An energy chain feeds cables to a lifting deck and hangs beside the mast. Its fixed run needs a guide that stops it from swaying as the vehicle brakes and turns.

The chain is 47 mm wide and 15 mm thick. Its fixed run lies flat against the guide, which itself stands on a flat sheet steel wall. Heights are from the floor. The chain's end piece is fixed at 1,060 mm, by two M4 screws 28 mm apart, 13 mm above that height, into nuts in the wall. With the deck at its lowest, the straight run reaches down to 292 mm and turns away from the wall below that.

The wall begins at 207 mm. A cable grommet above the chain starts at 1,102 mm. Sideways there are 45 mm free on either side of the chain's middle. The chain weighs little. Make 60 a year.

What the chain needs is a straight channel, open towards the deck. Folded sheet gives that with two bends and no tooling: 1.52 mm DC01, laser cut, bent, and spot welded to the wall.

Inside it is 51 mm wide, so the 47 mm chain has 2 mm on each side. That is enough to roll in and out freely, yet too little to sway. The sides stand 30 mm deep, twice the chain's thickness, so the chain is already guided while it is still coming down onto the floor of the channel.

It runs from 230 to 1,090 mm. The lower end is 62 mm below the lowest point of the straight run, so the chain always enters between the sides. The upper end stays 12 mm under the grommet.

Two 4.5 mm holes let the end piece's screws pass through to the nuts in the wall, so the chain's pull goes into the wall and not into the welds alone.

The model, in CadQuery:

```python
"""Chain trough."""

import cadquery as cq

SKIN = 1.52
CLEAR = {3: 3.4, 4: 4.5, 5: 5.5, 6: 6.6, 8: 9, 10: 11}
CHAIN_W = 47
CHAIN_HOLES = (28, 13)
CHAIN_Z = (1060, 307)
TROUGH_W = CHAIN_W + 4
TROUGH_D = 30
TROUGH_Z = (230, 1090)

CHAIN_SCREWS = [(x, CHAIN_HOLES[1]) for x in (-CHAIN_HOLES[0] / 2, CHAIN_HOLES[0] / 2)]


def make_chain_trough():
    length = TROUGH_Z[1] - TROUGH_Z[0]
    channel = (
        cq.Workplane("XY", origin=(0, 0, TROUGH_Z[0]))
        .box(TROUGH_W, TROUGH_D, length, centered=(True, False, False))
        .edges("|Z and <Y")
        .fillet(SKIN)
    )
    screws = (
        cq.Workplane("XZ", origin=(0, 0, CHAIN_Z[0]))
        .pushPoints(CHAIN_SCREWS)
        .circle(CLEAR[4] / 2)
        .extrude(SKIN)
    )
    return (
        cq.Workplane("XY", origin=(0, -SKIN, TROUGH_Z[0]))
        .box(TROUGH_W + 2 * SKIN, TROUGH_D + SKIN, length, centered=(True, False, False))
        .edges("|Z and <Y")
        .fillet(2 * SKIN)
        .cut(channel)
        .cut(screws)
    )


result = make_chain_trough()
```
